- Runs through the middle of a robot's elbow drive. It keeps the arm's wiring off the spinning rotor, and brings the output's angle to an encoder at the far end.
- Datum: the output bearing's outer face, z into the drive, mm.
- The output arm has an 8.03 bore, open from z -6.5 to 10, in which this part can be fixed.
- The rotor shaft surrounds it from z 34.3 to 79.8. Its bore is 8.6, and it turns at up to 800 rpm. The two must never touch.
- The encoder's ring has an 8.05 bore and is 2 thick. Its outer face lies at z 86.3.
- Four wires, 1.5 to 2 in diameter, pass inside within a 5.6 circle.
- A magnetic brake and the magnetic encoder are close by.
- Only the ring's weight loads it. 400 a year.

Between wires that need 5.6 mm and a rotor bore of 8.6 mm there is room only for a thin tube. I use 8 mm stock with a 0.5 mm wall, which leaves a 7 mm bore and 0.3 mm to the rotor all round.

The material is 304 stainless. It is stiff at that wall, and practically non-magnetic beside brake and encoder.

The tube is sawn to 89.3 mm, from z -3 to 86.3, so that its end is flush with the encoder's ring. That puts 13 mm of it in the output arm's bore, where it is bonded. The wires twist over both ends as the joint turns, and a sharp sawn edge would cut into their insulation. So the inner edge at each end is deburred and rounded to 0.2 mm, which leaves 0.3 mm of the wall flat.

The fit alone doesn't keep it clear of the rotor. At exactly 8 mm, with 0.03 mm of play over 13 mm, the tube can lean by at most 0.16 mm at the rotor's far end, 70 mm from the bore's mouth. Adding 0.015 mm of offset gives 0.18 mm, inside the 0.3 mm gap. But ordinary stock tube may be 0.1 mm over or under: at 8.1 mm it doesn't enter the bore, and at 7.9 mm its 0.13 mm of play lets it lean by 0.70 mm and touch. So the tube must be ordered drawn to 8 mm +0/-0.05, and a plastic sleeve with a 0.25 mm wall must centre its far end in the rotor's bore until the bond has set. The sleeve is drawn off before the encoder's ring goes on, and leaves a gap of at least 0.25 mm there. The model still lacks both the tolerance and the sleeve.

The model, in build123d:

```python
"""Cable duct."""

from math import cos, radians, sin
from typing import NamedTuple
from build123d import *

LINK1_X = 54
ELBOW_X = 111


class Drive(NamedTuple):
    """Strain-wave joint."""
    drum: float
    bearing: tuple
    spline: float
    spline_w: float
    pcd: float
    screw: float
    cup: float
    cup_l: float
    boss: float
    boss_pcd: float
    stator: float
    stack: float
    can_pcd: float
    rotor: float
    rotor_bore: float
    tube_z: float

    seat = property(lambda j: BOSS_Z + j.cup_l)
    spline_top = property(lambda j: j.seat + j.spline_w)
    rim_top = property(lambda j: j.spline_top + RIM_T)
    stack_z = property(lambda j: j.rim_top + j.screw + 0.5)
    stack_top = property(lambda j: j.stack_z + j.stack)
    coil_end = property(lambda j: j.stack_top + OVERHANG)
    can_end = property(lambda j: j.coil_end + 3.5)
    brake_z = property(lambda j: j.stack_top + 6)
    shield_top = property(lambda j: j.brake_z + BRAKE_T + SHIELD_T)
    duct_end = property(lambda j: j.shield_top + 2.5)
    drum_end = property(lambda j: j.can_end + 13.2)
    cap_end = property(lambda j: j.drum_end + 7)
    reach = property(lambda j: j.drum / 2 + 4)
    dowels = property(lambda j: ring_of(j.boss_pcd, 4))


ELBOW = Drive(80, (30, 55), 70, 7.5, 62, 3, 50.8, 21.3, 32, 24, 60, 14, 65, 41.8, 33, ELBOW_X - LINK1_X)  # size 20 reducer
LIP_T = 3
BOSS_Z = 13
RIM_T = 4.5
OVERHANG = 5
BRAKE_T = 11
SHIELD_T = 3
DUCT_D = 8


def polar(r, angle):
    return r * cos(radians(angle)), r * sin(radians(angle))


def ring_of(pcd, count, start=0):
    return [polar(pcd / 2, start + 360 * k / count) for k in range(count)]


def outline(points, plane=Plane.XY):
    """A polygon; a third number rounds that corner, or chamfers it if negative."""
    with BuildSketch(plane) as sketch:
        Polygon(*[p[:2] for p in points], align=None)
        for x, y, size in (p for p in points if len(p) > 2):
            corner = sketch.vertices().sort_by_distance((x, y, 0))[0]
            fillet(corner, size) if size > 0 else chamfer(corner, -size)
    return sketch.sketch


def turned(*points, mode=Mode.ADD):
    """Revolves (diameter, z) points about Z."""
    revolve(outline([(p[0] / 2, *p[1:]) for p in points], Plane.XZ), Axis.Z, mode=mode)


j = ELBOW

with BuildPart() as duct:
    turned((DUCT_D - 1, -LIP_T, 0.2), (DUCT_D, -LIP_T), (DUCT_D, j.duct_end), (DUCT_D - 1, j.duct_end, 0.2))  # rounded inside, where the wires twist over the ends

result = duct.part
```
